Everything a robot joint drives hangs on this part, which must measure the joint's torque in two independent channels and ignore tilt. Datum: the output flange's face, z = 0, pointing to the next link.

- Flange: boss 26.96 mm across, 6 high; twelve M6 threads on a 58 circle; a 3 mm dowel between two of them.
- Next link: mouth at z = 10, 146 mm across, with a bore 129 x 16 deep. Twelve M5 screws come in through its wall, crossing the bore 5 mm inside and leaning 14°. A 3 mm dowel clocks it at radius 67. A 1 mm O-ring lies in the corner of the bore's floor.
- Joint housing: mouth at z = −5, 149 across. Its dust seal needs a running track 135 across, to z = −10.
- A small circuit board on two M2.5 screws, 32 apart.

Rated torque is 280 N m, peak 346. Tilt is 265 N m at rest and 346 at worst. Dust and splashes; 800 a year.

Strain must be high enough to read and still last, which asks for a strong aluminium: 7075-T6, turned, with the windows milled.

Twelve spokes join a hub 72 mm across to the rim. Eight are blades, 20 mm tall and 7 wide. In bending alone each would be (20/7)² = 8 times stiffer against tilt than against torque, but a blade only 21.5 mm long also gives in shear, which leaves about 3 times. They carry the tilt and give under torque.

The other four are 12 mm wide but milled down to a web 1.7 mm thick, near mid-height, where tilt strains them least. Torque shears these webs, and each takes a strain gauge. Opposite webs form one channel. The windows' corners have a 3.5 mm radius, for a 7 mm cutter.

The rim ends in a 128.94 mm spigot, 15.85 long, tapped for the leaning screws. On the other side a thin collar, 135 mm across, reaches into the housing as the seal's track. The rim clears the housing's mouth by 0.5 mm. Peak torque together with full tilt needs a fatigue test.

CAD program (build123d, mm):

```python
"""Torque sensor 32. Here the output flange's face lies at z = -89, and the next link toward -z."""

import math
from types import SimpleNamespace as Sizes
from build123d import *

PITCH = {2.5: 0.45, 3: 0.5, 4: 0.7, 5: 0.8, 6: 1, 8: 1.25, 10: 1.5}
CLEARANCE = {2.5: 2.9, 3: 3.4, 4: 4.5, 5: 5.5, 6: 6.6, 8: 9, 10: 11}
CAP_HEAD = {2.5: (4.5, 2), 3: (5.5, 2.5), 4: (7, 3), 5: (8.5, 4), 6: (10, 5), 8: (13, 6)}  # across, key
PLAY = 0.02
LEAD = 0.5
PORT_PLAY = 0.03
PORT_LEAN, PORT_SCREW_AT = 14, 5  # the screws cross the bore this far from the mouth
SMALL_DOWEL = (3, 10)
PORT_DOWEL = (3, 8)
SEAL_CHAMFER = 1.4
TIP_GAP = 0.15  # a spigot stops short of the socket's floor, where its O-ring lies
SHOULDER_PORT = Sizes(r=73, bore=64.5, inside=58, depth=16, screws=12, screw=(5, 12))
RUNNING_GAP = 0.5
COLLAR = 5
BEARING_WIDTH = 7
SEAL_WIDTH = 4
PLATE_THICK, PLATE_RIM, PLATE_SPIGOT = 11, 4, 2.5
READER = 2.6
READ_GAP = 0.4
MOTOR_RING = Sizes(bore=21, r=27.5, read_at=24.3, thick=2, poles="64/63 pole pairs of 1.28")
GUIDE = Sizes(screws_at=16, thick=2, ear=6, finger=(2.5, 4, 12), tie_at=9)
SENSOR_BOARD = Sizes(r=25, bore=11.5, screws_at=GUIDE.screws_at, spacer=2, plug=(-18.5, 0), gauge_plug=19)
SPOKES, GAUGES = 12, 4
WEB = Sizes(length=6, blend=1, at=0.55)  # at: the gauged face lies this share of the height from the hub's face, in the tilt's neutral plane
BOARD_TURN = 45  # from a sensor's gauges to its board's screws and to a port screw; the port's dowel lies 15° further on


def joint_sizes(**given):
    """Adds the heights that follow from a joint's stack of parts."""
    j = Sizes(**given)
    j.front, j.crown = j.flank[0][1], j.flank[-1][1]
    j.face = j.front - j.ring
    j.spline_z = j.gear_z - j.gear_length
    j.hub_z = j.spline_z - j.flange
    j.hub_face, j.dowel_at = j.hub_z - j.hub, j.hub_screws[1] + j.dowel_out
    j.floor = j.gear_z + j.bulkhead
    j.seal_z = j.floor - BEARING_WIDTH - LEAD - SEAL_WIDTH
    j.stack_z = j.floor + j.end_turns + 1.5
    j.plate_z = j.stack_z + j.stack + j.end_turns + 0.5
    j.sleeve_top = j.plate_z + PLATE_SPIGOT
    j.brake_z = j.plate_z + PLATE_THICK
    j.brake_top = j.brake_z + j.brake_length
    j.board_z = j.sleeve_top + PLATE_RIM + j.post
    j.post_r, j.sleeve_r = j.stator_r + 3.5, j.stator_r + 7
    j.ring_top = j.board_z - READER - READ_GAP
    j.board_r, j.plate_flat = j.sleeve_r + 0.5, j.brake_r + 0.5
    j.flat = max(j.plate_flat, MOTOR_RING.r + 2)
    j.track_r, j.cam_r, j.end_r, j.shaft_bore = (j.shaft_r - step for step in (0.5, 1.5, 2.5, 4))
    j.across_flats, j.hexagon = 2 * j.cam_r - 1.5, 2 * j.shaft_r - 4
    j.cam_z, j.boss_z = j.spline_z + j.teeth + 6, min(j.gear_z, j.seal_z - 1.5)
    j.tube_bore, j.tube_seat, j.boss_r = j.tube_r - 1, j.tube_r + 0.25, j.tube_r + 3.5
    j.mouth_r, j.collar_r = j.gear_r + 0.5, j.gear_r - 3.5
    j.window_r = min(j.port.inside, j.spline_r + 3) - 0.5
    j.gauge_r, j.gauge_z = (j.hub_r + j.window_r) / 2, j.hub_face + WEB.at * j.hub
    return j


LARGE = joint_sizes(
    size=32, frame=32, flank=((74.5, -84), (77, -10), (75, 48), (69.5, 80), (58, 102), (36, 118)), ring=15, seam=46, step=107, tongue=(34, 9, 16, 18),
    gear_z=-36, gear_r=71, gear_length=42, race=22, spline_r=55, cup_r=41, teeth=14, gear_screws=(12, 66, 5, 30), spline_screws=(16, 50, 5, 12),
    flange=11, rim=5, hub=20, hub_r=36, hub_screws=(12, 29, 6, 25), dowel_out=0, spokes=(12, 7), web=1.7, corner=3.5, port=SHOULDER_PORT,
    bulkhead=15, shaft_r=17.5, bearing_r=23.5, seal_r=21, nose_seal_r=18.5, tube_r=10, tube_nose=17, tube_bearing=("6704", 13.5),
    stator_r=50, gap_r=34, stack=32, end_turns=5, coils=24, poles=20, brake_r=42, brake_length=20, post=40,
    bearing="6807", preload=300, motor="4.3 N m, 5.6 peak", brake="5 N m 17 W", amps=17, rated=280, peak=346, speed=120,
    grams=Sizes(case=1250, spline=1350, wave=330, stator=960, rotor=530, brake=485, disc=60, bearing=28))
LIGHT = Sizes(r=45, inside=42, top=-72, height=10, gasket=1, squeezed=0.8)
SKIRT = Sizes(r=39.5, inside=33, seat=3, screws=8, screws_at=36.25, screw=(3, 16), lead_angle=135)
FLIP = Rot(180, 0, 0)
BACK = Plane(origin=(0, 0, 0), x_dir=(-1, 0, 0), z_dir=(0, 1, 0))  # radius toward -x, height along z


def polar(r, angle):
    return r * math.cos(math.radians(angle)), r * math.sin(math.radians(angle))


def spaced(count, half_step=True):
    return [(k + 0.5 * half_step) * 360 / count for k in range(count)]


def on_circle(r, z, angles, facing=Location()):
    return [Pos(*polar(r, a), z) * facing for a in angles]


def radial(r, z, angles):
    return [Rot(0, 0, a) * Pos(r, 0, z) * Rot(0, 90, 0) for a in angles]


def half_section(profile):
    """The face inside (radius, height) corners; a third number chamfers a corner, "arc" makes it the middle of an arc."""
    with BuildSketch() as section:
        with BuildLine():
            for before, corner, after in zip(profile[-1:] + profile, profile, profile[1:] + profile[:1]):
                if "arc" in corner:
                    ThreePointArc(before[:2], corner[:2], after[:2])
                elif "arc" not in after:
                    Line(corner[:2], after[:2])
        make_face()
        for r, z, size in (c for c in profile if len(c) == 3 and "arc" not in c):
            chamfer(section.vertices().sort_by_distance((r, z, 0))[0], size)
    return section.face()


def turn(profile, mode=Mode.ADD, plane=BACK):
    """Revolves a profile into the part being built."""
    revolve(plane * half_section(profile), Axis(plane.origin, plane.y_dir), mode=mode)


def holes(places, d, depth, thread=0, pitch=0, sink=0, counterbore=None, reamed=False):
    """A set of like holes, each running down from its place. thread is the tapped length."""
    return Sizes(places=places, d=d, depth=depth, thread=thread, pitch=pitch, sink=sink, counterbore=counterbore, reamed=reamed)


def tapped(places, d, length, through=False):
    return holes(places, d, length if through else length + 2 * PITCH[d], thread=length, pitch=PITCH[d])


def counterbored(places, d, depth, head_depth):
    return holes(places, CLEARANCE[d], depth, counterbore=(CAP_HEAD[d][0] + 0.5, head_depth))


def drill(*sets):
    """Cuts sets of holes into the part being built."""
    for h in sets:
        r, core = h.d / 2, (h.d - h.pitch) / 2
        mouth = [(r, 1)]
        if h.sink:
            mouth = [(h.sink / 2 + 1, 1), (r, r - h.sink / 2)]
        if h.counterbore:
            wide, deep = h.counterbore
            mouth = [(wide / 2, 1), (wide / 2, -deep), (r, -deep)]
        bottom = [(r, -h.thread), (core, -h.thread), (core, -h.depth)] if 0 < h.thread < h.depth else [(r, -h.depth)]
        with Locations(*h.places):
            add(turned([(0, 1), *mouth, *bottom, (0, -h.depth)]), mode=Mode.SUBTRACT)


def turned(profile, *hole_sets):
    with BuildPart() as piece:
        turn(profile)
        drill(*hole_sets)
    return piece.part


def port_screw_places(port, at, out):
    """On each screw's axis, this far outside the bore."""
    return [at * p * Rot(0, PORT_LEAN, 0) * Pos(0, 0, out) for p in radial(port.bore, -PORT_SCREW_AT, spaced(port.screws, False))]


def spigot_holes(port, at):
    """at: the spigot's shoulder, z pointing away from its tip."""
    return tapped(port_screw_places(port, at, 1), port.screw[0], port.bore - port.inside + 3, through=True)


def port_dowel_place(port):
    """In the shoulder, between two screws."""
    return Pos(*polar(port.bore + 2.5, 180 / port.screws))


def spigot_dowel(port, at, angle=0):
    return holes([at * Rot(0, 0, angle) * port_dowel_place(port) * FLIP], PORT_DOWEL[0], PORT_DOWEL[1] / 2, reamed=True)


def spigot_corners(port, shoulder):
    r = port.bore - PORT_PLAY
    return (r, shoulder - port.depth + TIP_GAP, SEAL_CHAMFER - TIP_GAP), (r, shoulder)


def hub_angles(j):
    """Of the hub's screws, and of the dowel between two of them."""
    count = j.hub_screws[0]
    return [90 + a for a in spaced(count)], [90 - 360 / count]


def sensor_profile(j, skirt=False):
    """Hub, web and rim. The rim shows as a ring and ends in a spigot; with skirt=True, for another sensor, it ends in a plain skirt."""
    port, back, collar, bore = j.port, j.front - RUNNING_GAP, j.collar_r, j.boss_r
    if skirt:
        tip = LIGHT.top - LIGHT.height - SKIRT.seat
        rim = [(SKIRT.inside, j.hub_face), (SKIRT.inside, tip, 0.3), (SKIRT.r - PLAY, tip, LEAD), (SKIRT.r - PLAY, LIGHT.top), (LIGHT.r, LIGHT.top, 0.3)]
    else:
        tip = j.face - port.depth + TIP_GAP
        rim = [(port.inside, j.hub_face), (port.inside, tip, LEAD), *spigot_corners(port, j.face), (port.r, j.face, 0.3)]
    return [(bore, j.hub_face, 0.3), *rim, (j.flank[0][0], back, 0.3), (collar, back), (collar, j.front + COLLAR, 1), (collar - 2.5, j.front + COLLAR),
            (collar - 2.5, j.hub_z + 5), (j.spline_r + 3.5, j.hub_z), (bore, j.hub_z, LEAD)]


def sensor_windows(j):
    """Between the gauged beams and the blades."""
    with BuildSketch() as windows:
        Circle(j.window_r)
        Circle(j.hub_r, mode=Mode.SUBTRACT)
        for angle in spaced(SPOKES, False)[:SPOKES // 2]:
            Rectangle(2 * j.gear_r, j.spokes[angle not in spaced(GAUGES, False)], rotation=angle, mode=Mode.SUBTRACT)
        fillet(windows.vertices(), j.corner)
    return windows.sketch


def web_notches(j):
    """Across a gauged beam from both faces."""
    with BuildPart() as notches:
        with BuildSketch(Plane.XZ):
            with Locations((0, j.gauge_z - j.hub / 2), (0, j.gauge_z + j.web + j.hub / 2)):
                RectangleRounded(WEB.length, j.hub, WEB.blend)
        extrude(amount=j.spokes[0] / 2 + j.corner, both=True)
    return notches.part


def sensor_holes(j):
    _, r, d, length = j.hub_screws
    screws, dowel = hub_angles(j)
    return Sizes(hub=counterbored(on_circle(r, j.hub_face, screws, FLIP), d, j.hub, j.hub + j.flange - length - 0.6),
                 dowel=holes(on_circle(j.dowel_at, j.hub_face, dowel, FLIP), 3.05, j.hub, reamed=True),
                 board=tapped(on_circle(SENSOR_BOARD.screws_at, j.hub_face, (90 + BOARD_TURN, 270 + BOARD_TURN), FLIP), 2.5, 6))


SKIRT_TIP = LIGHT.top - LIGHT.height - SKIRT.seat
SKIRT_HOLES = tapped(on_circle(SKIRT.screws_at, SKIRT_TIP, spaced(SKIRT.screws), FLIP), 3, 7.5)
SKIRT_DOWEL = holes(on_circle(SKIRT.screws_at, SKIRT_TIP, [180], FLIP), SMALL_DOWEL[0], 6, reamed=True)
LIGHT_LEAD_HOLE = holes(radial(SKIRT.r, LIGHT.top - LIGHT.height / 2, [SKIRT.lead_angle]), 6, SKIRT.r - SKIRT.inside + 1)


def sensor_shoulder(j):
    return Pos(0, 0, j.face) * Rot(0, 0, BOARD_TURN)


j = LARGE
skirt = False

shoulder = sensor_shoulder(j)
with BuildPart() as sensor:
    turn(sensor_profile(j, skirt))
    extrude(Pos(0, 0, j.hub_face) * sensor_windows(j), j.hub, dir=(0, 0, 1), mode=Mode.SUBTRACT)
    with PolarLocations(j.gauge_r, GAUGES):
        add(web_notches(j), mode=Mode.SUBTRACT)
    drill(*vars(sensor_holes(j)).values())
    drill(*((SKIRT_HOLES, SKIRT_DOWEL, LIGHT_LEAD_HOLE) if skirt else (spigot_holes(j.port, shoulder), spigot_dowel(j.port, shoulder))))

result = sensor.part
```
